Rain and dust must not reach the drone's body through the hollow arm roots. We need something to shut each one. The hollow is a square bore, 35 x 35 mm with 10.2 mm corner radii. Between 33 and 68 mm from its inner mouth its walls are unbroken, and the closure goes there.

Three cables run through, placed from the bore's axis: two supply leads of 3.5 mm, 2.5 mm to either side and 3.6 mm up, and one data cable of 3 mm, 3.5 mm down. Their plugs are already on when this part is fitted. When an arm is folded the leads slide about 6 mm through it, so it must not grip them hard. There is no other load. Expect -10 to 40 °C. 360 a year.

The part has to seal a bore, let cables slide and go on after the plugs. A soft closed-cell foam does all three, and it needs no fastener because it holds by its own squeeze.

- **Outline:** 37 x 37 mm with 11.2 mm corners, so it is 1 mm oversize all round and presses on flats and corners alike.
- **Thickness:** 4 mm, which sits easily within the 35 mm of unbroken wall.
- **Holes:** 3.5, 3.5 and 3 mm, the cables' own sizes. They close round the cables without clamping them.
- **Slits:** a 0.5 mm slit runs from each hole to the rim. Each cable is pressed in sideways, so no plug has to come off. The leads' slits leave on one side and the data cable's on the other, so the middle stays in one piece.

The shape is flat, so it is laser-cut from sheet without a tool.

CAD program (CadQuery, mm):

```python
"""Fork plug, drawn flat: Z is the bore's axis, outward from the plug's inner face, and -X is up as fitted."""

import cadquery as cq

SIDES = (1, -1)
GASKET_T = 4
FORK_BORE = 35
FORK_BORE_R = 10.2
LEAD_D = 3.5
LEAD_AT = (2.5, 3.6)
BUS_D = 3
BUS_Z = -3.5
GROMMET_SLIT = 0.5


def harness_holes(t):
    """Each lead is pressed into its hole sideways, through a slit from the rim, so the plugs stay on."""
    holes = cq.Workplane("XY")
    for d, x, y in [*[(LEAD_D, -LEAD_AT[1], s * LEAD_AT[0]) for s in SIDES], (BUS_D, -BUS_Z, 0)]:
        hole = cq.Workplane("XY").center(x, y).circle(d / 2).extrude(t)
        slit = cq.Workplane("XY").center(5.5 * x, y).rect(9 * abs(x), GROMMET_SLIT).extrude(t)
        holes = holes.add(hole.union(slit))
    return holes.combine()


# closed-cell foam that shuts the arm root's square bore
plug = (
    cq.Workplane("XY")
    .rect(FORK_BORE + 2, FORK_BORE + 2)
    .extrude(GASKET_T)
    .edges("|Z")
    .fillet(FORK_BORE_R + 1)
)

result = plug.cut(harness_holes(GASKET_T))
```
